Please design the rear cover of a skidder's transfer case, 150 a year. Origin on the output shaft, y up.

- It closes a ring with a 40 wide rim. The room inside has a radius of 178 about the shaft and 104 about each pinion, at (±156.2, 186.1).
- Nine M16 bolts pass through into the far plate: (±74, -184), (±179, -84), (±271, 140), (±236, 281), (0, 310). Two 14 mm dowels at (±137.5, -142.4).
- A bearing carrier plugs in from outside: 150 spigot, O-ring of 3 mm cord 12 in from its flange, four M10 on a 176 circle at 45 degrees. It brings about 18 kN of radial load.
- The parking brake's caliper bolts on with two M16 at (±95, 195).
- An M16 speed pickup must face the left pinion's teeth, pitch radius 81.
- Oil must be filled, vented and drained here, with M20 plugs.

Outside are mud and pressure washing.

A plate 25 thick suits this cover: it gives the carrier's O-ring a full bore to seal in, and the caliper's M16 bolts 25 of thread. At 150 a year I cut it from S355 plate and machine it, with no casting pattern to pay off.

The outline follows the ring's rim, so the joint can be sealed and wiped all round. The two dowel holes are bored in the same setting as the 150 bore, because they keep the shaft in line with its other bearing. The bore opens with a 20 degree lead-in, 3 deep, so the O-ring isn't cut on the way in.

The pickup's thread is at (-206, 122), 81 from the left pinion's axis, so it looks at the teeth from their end. The drain is at (0, -160), close to the bottom of the room. One plug for filling and venting sits well above the shaft, at (200, 140).

A third M20 thread, at (100, -120), takes a level plug. Without it nothing would show the oil level, and in a case filled until it runs over at the filler the oil would stand 130 above the shaft, with the wheel and its bearings drowned. Oil up to the level hole's lower edge lets the wheel's teeth dip 38.

The nine main bolts have 17.5 clearance holes, since the dowels do the locating.

The threads for the carrier, the caliper and the pickup run right through into the oil. I have their six bolts and the pickup set in thread lock that also seals, because otherwise oil seeps out along them and wash water gets in. The threads are degreased first, and whatever is taken out later is cleaned and set afresh.

The part in OpenSCAD (millimetres):

```openscad
// Case cover.

$fn = 96;

eps = 0.01;
CLEARANCE_16 = 17.5;  // ISO 273, medium
MODULE = 6;
CASE_WALL = 25;
CASE_RIM = 40;
WHEEL_TEETH = 54;
PINION_TEETH = 27;
MOTOR_ANGLES = [130, 50];
CASE_CENTRES = MODULE * (WHEEL_TEETH + PINION_TEETH) / 2;
WHEEL_ROOM = 178;
PINION_ROOM = 104;
CARRIER_D = 150;
CARRIER_BOLTS = circle_of(176, 4, 45);
// ISO 3601-2 lead-in of the carriers' bores: depth and angle
O_RING_LEAD = 3;
O_RING_LEAD_ANGLE = 20;
CALIPER_BOLTS = [[-95, 195], [95, 195]];
CASE_PLUGS = [[0, -160], [200, 140]];
PICKUP_AT = [-206, 122];
LEVEL_AT = [100, -120];  // the case is filled up to this hole's lower edge

MOTORS = [for (angle = MOTOR_ANGLES) polar(CASE_CENTRES, angle)];
RIM_BOLTS = concat(
    about_v(concat(
        [for (a = [-68, -25]) polar(WHEEL_ROOM + CASE_RIM / 2, a)],
        [for (a = [-22, 50]) polar(PINION_ROOM + CASE_RIM / 2, a, MOTORS[1])]
    )),
    [[0, MOTORS[1].y + PINION_ROOM + CASE_RIM / 2]]
);
RIM_DOWELS = about_v([polar(WHEEL_ROOM + CASE_RIM / 2, -46)]);

function polar(r, angle, about = [0, 0]) = about + r * [cos(angle), sin(angle)];

// Points evenly spaced on a pitch circle.
function circle_of(d, count, start = 0) =
    [for (k = [0 : count - 1]) polar(d / 2, start + 360 * k / count)];

// Points, completed by their image across the second axis.
function about_v(half) = concat(half, [for (p = half) [-p.x, p.y]]);

module discs(d, points) {
    for (p = points) translate(p) circle(d = d);
}

// The room round the three gears, with a rim.
module case_outline(rim) {
    hull() {
        circle(r = WHEEL_ROOM + rim, $fn = 360);
        for (p = MOTORS) translate(p) circle(r = PINION_ROOM + rim, $fn = 360);
    }
}

// The cone runs on past both of its ends.
module o_ring_lead() {
    slope = tan(O_RING_LEAD_ANGLE);
    translate([0, 0, -O_RING_LEAD - eps])
        cylinder(
            h = O_RING_LEAD + 2 * eps,
            r1 = CARRIER_D / 2 - eps * slope,
            r2 = CARRIER_D / 2 + (O_RING_LEAD + eps) * slope,
            $fn = 360
        );
}

difference() {
    linear_extrude(CASE_WALL)
        difference() {
            case_outline(CASE_RIM);
            circle(d = CARRIER_D, $fn = 360);
            discs(14, RIM_DOWELS);
            discs(CLEARANCE_16, RIM_BOLTS);
            // The next seven threads open into the oil: bolts and pickup are set in thread lock that seals
            discs(10, CARRIER_BOLTS);
            discs(16, concat(CALIPER_BOLTS, [PICKUP_AT]));
            discs(20, concat(CASE_PLUGS, [LEVEL_AT]));
        }
    translate([0, 0, CASE_WALL]) o_ring_lead();
}
```
